Dripping water must stay out of a motor's wiring housing, which has the same joint at both ends, so 10,000 seals are needed a year. At each joint the seal lies in a recess that closes to 1.3 mm, between a round spigot of 74.94 mm and an outer wall 40.8 mm from the axis on all four sides. At the corners that wall steps in to 27.8 mm from the axis, rounded 7.2 mm about points on a 70 mm square. The recess's floor is the end of the housing's wall: a ledge about 2 mm wide, broader at the roof and round the screws. Inside the ledge the housing is open. Four M4 screws cross the recess at 43 mm radius, at 57 degrees from horizontal and every 90 degrees on. The metal rims have to meet, because they set a brake's air gap and carry the earth. The housing reaches about 90 C.

The seal is squeezed on the ledge and lies free between there and the spigot. Solid rubber could bulge inward, but it would push back with a force that the screws should spend on the metal rims. Closed-cell EPDM sponge gives way within its own volume, and takes little force. A sheet 2 mm thick is squeezed to 1.3 mm, by 35%, and lets the metal meet. The grade is one for 120 C, above the housing's 90 C.

The outline follows the recess with 0.1 to 0.2 mm of play all round, so the gasket drops in without folding. Its bore is 74.6 mm, stretched slightly over the 74.94 mm spigot, which holds it in place while the parts are put together.

The screw holes are 4.1 mm, close round the M4 screws. The narrowest strip, between a hole and a corner notch, is 2.1 mm. A flat shape like this is cut from sheet with a steel-rule die.

The part in build123d (millimetres):

```python
"""Housing gasket."""

import math
from build123d import *

SIDE = 85
MOUNT_SQUARE = 70
NOTCH_R = 5.5  # about the mounting holes: room for the heads of M6 screws to ISO 4762
NOTCH = MOUNT_SQUARE / 2 - NOTCH_R  # from the axis to the walls of the corner notches
EDGE_R = 1.5
SPIGOT_D = 75
GASKET_T = 2  # sponge rubber, squeezed to 1.3 with little force
GASKET_RIM = 1.7
GASKET_HOLE = 4.1
GASKET_BORE = SPIGOT_D - 0.4  # stretched over the spigot
JOIN_R = 43  # the four housing screws
JOIN_ANGLES = [57 + 90 * k for k in range(4)]


def polar(r, angle):
    return r * math.cos(math.radians(angle)), r * math.sin(math.radians(angle))


def circle_of(r, angles):
    return [polar(r, a) for a in angles]


def notched_outline(inset=0):
    """The square with four corner notches that shields, fins and housing share."""
    with BuildSketch(mode=Mode.PRIVATE) as sketch:
        Rectangle(SIDE - 2 * inset, SIDE - 2 * inset)
        with GridLocations(SIDE, SIDE, 2, 2):
            RectangleRounded(SIDE - 2 * (NOTCH - inset), SIDE - 2 * (NOTCH - inset), NOTCH_R + inset, mode=Mode.SUBTRACT)
        corners = [v for v in sketch.vertices() if max(abs(v.X), abs(v.Y)) > SIDE / 2 - inset - 0.01]
        fillet(corners, EDGE_R)
    return sketch.sketch


with BuildPart() as gasket:
    with BuildSketch():
        add(notched_outline(GASKET_RIM + 0.2))
        Circle(GASKET_BORE / 2, mode=Mode.SUBTRACT)
        with Locations(*circle_of(JOIN_R, JOIN_ANGLES)):
            Circle(GASKET_HOLE / 2, mode=Mode.SUBTRACT)
    extrude(amount=GASKET_T)

result = gasket.part
```
